- Holds the four supply connectors of a robot at the side of its floor track.
- Datum: middle of the connector row.
- Connectors: 400 V, M40 thread, 50 mm flange behind the plate, nut of 46 mm across flats in front. A gloved hand needs about 75 mm between neighbouring plugs, which are 50 mm thick.
- Fixing: two steel posts on the track's earthed beam, with M6 threads at ±262 mm, level with the row.
- The track's cover passes 1 mm behind the plate. Its opening reaches ±277 mm sideways and 30 mm up, and is open at the bottom, 55 mm below the row, so that the cover lifts off with all leads in place.
- Load: plugging by hand, up to 100 N.
- Clean room, people walk past. 30 a year.

The plate has to close the cover's opening without being fixed to the cover. A flat piece in front of it does that: 590 x 90 mm overlaps the opening by 18 mm at each end and 15 mm at the top, and the cover slides up behind it. The lowest 10 mm of the opening stay free, as the track is under the whole cover.

The connectors sit 130 mm apart in 40.5 mm holes, which leaves 80 mm between plugs. Three 6.6 mm holes take the screws into the posts: two at ±262 mm, and one in the middle of the row. All of this is one laser cut in 4.76 mm aluminium. The edges are brushed, since people pass close by, and the plate is painted.

Paint all over would leave the plate without a sure path to earth, though it carries 400 V. So its back is masked in a 30 mm circle round each post hole, and bare aluminium is screwed against the post. The track's designer is asked to keep the posts' ends bare too.

Two posts alone would hold it only at its ends. A push of 100 N in the middle would then bend it by about 5 mm if it stood free, with some 50 MPa beside a hole. In fact it would meet the cover's edge after 1 mm, but that is thin sheet, which would bend along with it and rub on the paint.

That is why it has the third hole. The track's designer is asked for a third post behind it, 25 mm thick, with an M6 thread and its end flush with the other two. There are 80 mm between the flanges there, and the leads run straight back and then down, so this post clears them by almost 40 mm. A push of 100 N on any connector then bends the plate by less than 0.5 mm, which doesn't reach the cover.

The model, in CadQuery:

```python
"""Connector plate, drawn lying on its back: in use y points up and z to the front."""

import cadquery as cq

STRIP = 4.76
CLEAR = {3: 3.4, 4: 4.5, 5: 5.5, 6: 6.6, 8: 9, 10: 11, 12: 13.5, 16: 17.5}
INLET = (590, 90)
SOCKET_XS = [(k - 1.5) * 130 for k in range(4)]
INLET_SCREWS = [(-262, 0), (0, 0), (262, 0)]  # the middle one keeps the plate off the cover

plate = (
    cq.Workplane("XY")
    .box(*INLET, STRIP, centered=(True, True, False))
    .edges("|Z")
    .fillet(6)
)
plate = (
    plate.faces(">Z")
    .workplane(origin=(0, 0, STRIP))
    .pushPoints([(x, 0) for x in SOCKET_XS])
    .hole(40.5)
)
plate = (
    plate.faces(">Z")
    .workplane(origin=(0, 0, STRIP))
    .pushPoints(INLET_SCREWS)
    .hole(CLEAR[6])  # path to earth: no paint on the back within 30 mm circles round these
)

result = plate
```
